The outer sleeve of a cylinder's speed controller turns round a fixed stem and carries the tube fitting on its side. Heights are from the cylinder's port face.
- Stem: two 7.44 mm lands, at 1.0 to 2.9 and 9.5 to 11.8, each with an O-ring for a 7.5 bore. A foot of 8.6 diameter below 1.0 and a head of 9.8 diameter above 11.8 hold the sleeve between them. The foot and the lower land are a separate ring, which goes on after the sleeve.
- A check cup works in the same bore, backed by a flange from 6.2 to 6.55. Supply air must enter above that flange.
- All these seals are pushed in from the ends.
- Fitting: M5 to ISO 16030, axis square to the stem at 6.8, on an 8.2 gasket, tightened to 1.2 N m.
- A second controller stands 20 mm away.
- 1.33 MPa inside.
- Number: 100,000 a year.

A sleeve with a side boss wastes most of a bar, and 100,000 a year pays for a die. So it is cast in zinc with three cores, then faced, reamed, tapped and nickel plated.

The sleeve is 9.8 mm outside and 7.5 inside, and runs from 1.1 to 11.6, which leaves 0.3 of end play. Its 1.15 wall sees 1.33 x 3.75/1.15 = 4.3 MPa. Both bore ends open to 8.0 to lead the seals in.

One side is squared off, with 2° of draft, and grows into a round boss that tapers from 8.8 to 8.5 and ends 12.2 from the stem's axis. That length holds 4.5 mm of full thread and leaves 1.5 mm between the drilled hole and the bore. The 1.8 airway is set off to a height of 7.9. Its lower edge, at 7.0, clears the flange, and it still opens inside the port. But the check cup, coming in from the top with the stem, must cross the airway's mouth in the bore, where a sharp edge can cut its lip. So that edge is rounded by 0.2 after reaming, which brings it down to 6.8, still clear of the flange.

The part in FreeCAD (millimetres):

```python
"""Housing."""

import math
import FreeCAD as App
import Part
from FreeCAD import Vector

M5, M5_PITCH, M5_CORE = 5, 0.8, 4.2
M5_MOUTH = 5.1
M5_LEAD = 1.5 * M5_PITCH  # of a bottoming tap, which needs as much again of drilled hole under its tip
HOUSING_D, HOUSING_BORE, HOUSING_FOOT, HOUSING_TOP = 9.8, 7.5, 1.1, 11.6
HOUSING_BACK, HOUSING_DRAFT, HOUSING_CORNER, HOUSING_EDGE = 5.1, 2, 0.8, 0.4  # the squared side
HOUSING_MOUTH, HOUSING_RAMP = 8, 0.4  # eases the cup and the O-rings in
BOSS_Z, BOSS_END, BOSS_ROOT_D, BOSS_END_D, BOSS_EDGE = 6.8, 12.2, 8.8, 8.5, 0.4
SEAM_W, SEAM_H = 0.3, 0.08  # the die's parting line, down the sleeve and along the boss
HOUSING_TAPPED = 4.5 + M5_LEAD  # 4.5 of full thread, to ISO 16030
SIDE_AIRWAY_D, SIDE_AIRWAY_Z = 1.8, 7.9  # opens above the flange that backs the check cup
SIDE_AIRWAY_EDGE = 0.2  # rounds its mouth in the bore, which the check cup's lip crosses on its way in


def tan(degrees):
    return math.tan(math.radians(degrees))


def air_port(tapped):
    """The room of an M5 x 0.8 port under z = 0, tapped so deep at the tap's tip."""
    chamfer = (M5_MOUTH - M5) / 2
    mouth = Part.makeCone(M5 / 2, M5_MOUTH / 2, chamfer, Vector(0, 0, -chamfer))
    thread = Part.makeCylinder(M5 / 2, tapped - chamfer, Vector(0, 0, -tapped))
    core = Part.makeCylinder(M5_CORE / 2, M5_LEAD, Vector(0, 0, -tapped - M5_LEAD))
    return thread.multiFuse([mouth, core])


def seam(start, end, out):
    """A low ridge on a cast face that looks toward out."""
    run = end - start
    across = run.cross(out).normalize() * SEAM_W
    top, foot = start + out * SEAM_H, start - out * SEAM_H
    ridge = Part.Face(Part.makePolygon([top, foot + across, foot - across, top]))
    return ridge.extrude(run)


def housing_outside():
    """The cast sleeve, squared off toward its side boss."""
    r = HOUSING_D / 2
    corner = HOUSING_BACK - r * tan(HOUSING_DRAFT)
    z = HOUSING_FOOT
    points = [Vector(r, 0, z), Vector(r, corner, z), Vector(0, HOUSING_BACK, z), Vector(-r, corner, z), Vector(-r, 0, z)]
    edges = [Part.LineSegment(a, b).toShape() for a, b in zip(points, points[1:])]
    edges.append(Part.Arc(points[-1], Vector(0, -r, z), points[0]).toShape())
    plan = Part.Face(Part.Wire(edges))
    housing = plan.extrude(Vector(0, 0, HOUSING_TOP - HOUSING_FOOT))
    housing = housing.makeFillet(HOUSING_CORNER, [e for e in housing.Edges if abs(e.CenterOfMass.y - corner) < 1e-6])
    rims = [e for e in housing.Edges if min(abs(e.CenterOfMass.z - HOUSING_FOOT), abs(e.CenterOfMass.z - HOUSING_TOP)) < 1e-6]
    housing = housing.makeFillet(HOUSING_EDGE, rims)

    root = Part.makeCylinder(BOSS_ROOT_D / 2, r / 2, Vector(0, r / 2, BOSS_Z), Vector(0, 1, 0))
    boss = Part.makeCone(BOSS_ROOT_D / 2, BOSS_END_D / 2, BOSS_END - r, Vector(0, r, BOSS_Z), Vector(0, 1, 0))
    boss = boss.makeFillet(BOSS_EDGE, [e for e in boss.Edges if abs(e.CenterOfMass.y - BOSS_END) < 1e-6])
    housing = housing.fuse(root.fuse(boss)).removeSplitter()

    housing = housing.fuse(seam(Vector(0, -r, HOUSING_FOOT + 2 * HOUSING_EDGE), Vector(0, -r, HOUSING_TOP - 2 * HOUSING_EDGE), Vector(0, -1, 0)))
    for side in (-1, 1):
        root, end = (Vector(0, y, BOSS_Z + side * d / 2) for y, d in ((r, BOSS_ROOT_D), (BOSS_END, BOSS_END_D)))
        along = (end - root).normalize()
        housing = housing.fuse(seam(root + along * BOSS_EDGE, end - along * (2 * BOSS_EDGE), along.cross(Vector(-side, 0, 0))))
    return housing.removeSplitter()


outside, port = housing_outside(), air_port(HOUSING_TAPPED)

bore = Part.makeCylinder(HOUSING_BORE / 2, HOUSING_TOP - HOUSING_FOOT - 2 * HOUSING_RAMP, Vector(0, 0, HOUSING_FOOT + HOUSING_RAMP))
bore = bore.multiFuse([
    Part.makeCone(HOUSING_MOUTH / 2, HOUSING_BORE / 2, HOUSING_RAMP, Vector(0, 0, HOUSING_FOOT)),
    Part.makeCone(HOUSING_BORE / 2, HOUSING_MOUTH / 2, HOUSING_RAMP, Vector(0, 0, HOUSING_TOP - HOUSING_RAMP)),
])
port.Placement = App.Placement(Vector(0, BOSS_END, BOSS_Z), App.Rotation(Vector(0, 0, 1), Vector(0, 1, 0)))
airway = Part.makeCylinder(SIDE_AIRWAY_D / 2, BOSS_END, Vector(0, BOSS_END, SIDE_AIRWAY_Z), Vector(0, -1, 0))
housing = outside.cut(bore).cut(port).cut(airway)

mouth = Vector(0, HOUSING_BORE / 2, SIDE_AIRWAY_Z)
housing = housing.makeFillet(SIDE_AIRWAY_EDGE, [min(housing.Edges, key=lambda edge: (edge.CenterOfMass - mouth).Length)])

result = housing
Part.show(result)
```
